Inside a plastic control box, 254 × 164 mm within its walls, a mounting panel carries the electronics of a lifting machine; 80 a year are needed. From the middle of the box's floor, x along its length, fixing screws of M5 stand at x ±119, y ±40 mm, lid pillars of 14 mm diameter at ±121, ±76, and a cable slot with a rim of 134 × 32 mm is centred at −35, −56. A circuit board of 144 × 104 mm, centred at −38, 14, has M3 screws at ±67, ±47 from its own middle and at −4, −35 and 58, −10, on 5 mm spacers; four driver and fuse units, centred at x 75 and y 55, 29, 3 and −42, have M3 screws 31 mm to either side.

Screws straight into the plastic floor would soon strip and would pierce the box, so every unit is screwed to one steel panel. It is flat S235, laser-cut, tapped and zinc plated.

The size, 252 × 136 mm, leaves 1 mm to the box's end walls and about 1 mm to the lid pillars. A notch 138 mm wide, open to the rear edge, clears the cable slot's rim by 2 mm at its ends and 1 mm in front, so the panel drops in over cables that are already drawn through.

Fourteen M3 threads take the board and the four units. At 4 mm the panel gives each thread eight turns. A 10 mm board screw, less 5 mm of spacer and 1.6 mm of board, ends 3.4 mm deep, so no tip reaches the plastic.

Four 5.5 mm holes let the M5 screws clamp panel and box together.

CAD program (build123d, mm):

```python
"""Panel."""

from build123d import *

CLEAR = {3: 3.4, 4: 4.5, 5: 5.5, 6: 6.6, 8: 9, 10: 11, 12: 13.5, 16: 17.5}
BOX = (260, 170, 70)
BOX_SLOT = (-35, -56, 130, 28)
BOX_SCREWS = [(a * 119, b * 40) for a in (1, -1) for b in (1, -1)]
PANEL_T = 4
BOARD_AT = (-38, 14)
BOARD_POSTS = [(-4, -35), (58, -10)]  # beside the plugs
BOARD_HOLES = [*[(a * 67, b * 47) for a in (1, -1) for b in (1, -1)], *BOARD_POSTS]
DRIVER_AT = [(75, y) for y in (3, 29, 55)]
DRIVER_PITCH = 62
BRANCH_AT = (75, -42)


def holes(d, *at):
    with Locations(*at):
        Circle(d / 2, mode=Mode.SUBTRACT)


def feet(centre, pitch):
    return [(centre[0] + s * pitch / 2, centre[1]) for s in (1, -1)]


BOARD_SCREWS = [(BOARD_AT[0] + x, BOARD_AT[1] + y) for x, y in BOARD_HOLES]
DRIVER_SCREWS = [p for at in (*DRIVER_AT, BRANCH_AT) for p in feet(at, DRIVER_PITCH)]

with BuildPart() as part:
    with BuildSketch():
        RectangleRounded(BOX[0] - 8, BOX[1] - 34, 3)
        with Locations(BOX_SLOT[:2]):
            RectangleRounded(BOX_SLOT[2] + 8, BOX_SLOT[3] + 6, 4, mode=Mode.SUBTRACT)
        holes(CLEAR[5], *BOX_SCREWS)
        holes(3, *BOARD_SCREWS, *DRIVER_SCREWS)
    extrude(amount=PANEL_T)

result = part.part
```
